- Encloses the motor that hangs behind a robot's vertical slide.
- Datum: underside of the slide's head; x down, y from the middle, z = 0 at the slide's flat back, with the motor behind it.
- Motor: 200 V, 40 mm square, centred 36.5 behind the slide's back, reaching x = 112. The slide's earth screw is in its back at x = 158, y = -13.
- The head above is 65 wide and reaches 65 behind the slide's back; the outside should be flush with it.
- Four posts, 5 in diameter and 149 long, hang from the head at y = ±27.5, 5 and 60 behind the slide's back. They pull an end cap upward, and the cap must seat on this part, not on the posts.
- Sensor leads come through the slide's back at x = 138, y = ±20.5, in bushes 5 in diameter.
- Moves at up to 1 m/s; visible to the operator.

A closed square section fits the head all round and needs no seam. Stock tube of 65 x 65 x 2.5 mm has the right outside. It is 6063-T6, sawn and anodised, with no tool to pay for. Its 60 mm inside is exactly what the four posts take up (2 x 27.5 + 5), which leaves nothing for the tolerance of stock tube: a slightly narrow one won't go on. The designer of the head and the cap is therefore asked to move the posts' holes 0.5 mm inward, to y = ±27 and to 5.5 and 59.5 behind the slide's back. The posts then take up 59 mm (2 x 27 + 5), and the tube has 0.5 mm to spare on each side.

The length is 150 mm, 1 mm more than the posts. When the cap's screws are tightened, the cap therefore presses on the tube's end and clamps the tube against the head. The tube needs no screws of its own to hold it.

The tube has an earth screw, however. The anodising insulates the tube from the head, and without an earth a chafed motor lead could put 200 V on metal that the operator can touch. A 4.5 mm hole at x = 130, in the middle of the side wall at y = -32.5, is countersunk from outside for an M4 x 12 screw, whose head stays flush. Inside, 18 mm below the motor's end, a lock nut clamps the ring of a lead on a toothed washer, which bites through to the metal. The lead's other end goes under the slide's earth screw.

The motor ends at x = 112, so 38 mm remains below it for leads. Two 5.5 mm holes at x = 138 in the wall next to the slide let the bushes pass with 0.25 mm all round. They are drilled in a jig, since they must line up with the slide's holes. The saw cuts must be square, because both ends are seats.

The part in FreeCAD (millimetres):

```python
"""Z motor box."""

import FreeCAD as App
import Part
from FreeCAD import Vector


def pair(half, middle=0):
    return [middle - half, middle + half]


PX, PZ, NY = Vector(1, 0, 0), Vector(0, 0, 1), Vector(0, -1, 0)
CLEAR = {3: 3.4, 4: 4.5, 5: 5.5, 6: 6.6, 8: 9}  # ISO 273 medium
SUNK_HEAD = 2.24  # ISO 10642: head over thread diameter


class Z:
    corner = 4
    box_long = 150
    box, box_wall, box_earth = 65, 2.5, 130  # a stock tube, and the place of its earth screw
    duct, duct_x, duct_y = 5, 138, 20.5


def drill(shape, places, way, d, depth):
    """Holes from places into the shape, against way."""
    return shape.cut([Part.makeCylinder(d / 2, depth, p, -way) for p in places])


def sink(shape, places, way, small, large):
    return shape.cut([Part.makeCone(large / 2, small / 2, (large - small) / 2, p, -way) for p in places])


def countersink(shape, places, way, d, depth):
    shape = drill(shape, places, way, CLEAR[d], depth)
    return sink(shape, places, way, CLEAR[d], SUNK_HEAD * d)


def motor_box_block(inset=0):
    """A block along x with rounded long edges, inset from the outside of the tube."""
    side = Z.box - 2 * inset
    block = Part.makeBox(Z.box_long, side, side, Vector(0, -side / 2, inset - Z.box))
    long_edges = [e for e in block.Edges if abs(e.CenterOfMass.x - Z.box_long / 2) < 1e-5]
    return block.makeFillet(Z.corner - inset, long_edges)


box = motor_box_block().cut(motor_box_block(Z.box_wall))
box = drill(box, [Vector(Z.duct_x, y, 0) for y in pair(Z.duct_y)], PZ, CLEAR[Z.duct], Z.box_wall)
# for the earth screw, as the anodising insulates the tube
box = countersink(box, [Vector(Z.box_earth, -Z.box / 2, -Z.box / 2)], NY, 4, Z.box_wall)

result = box
Part.show(result)
```
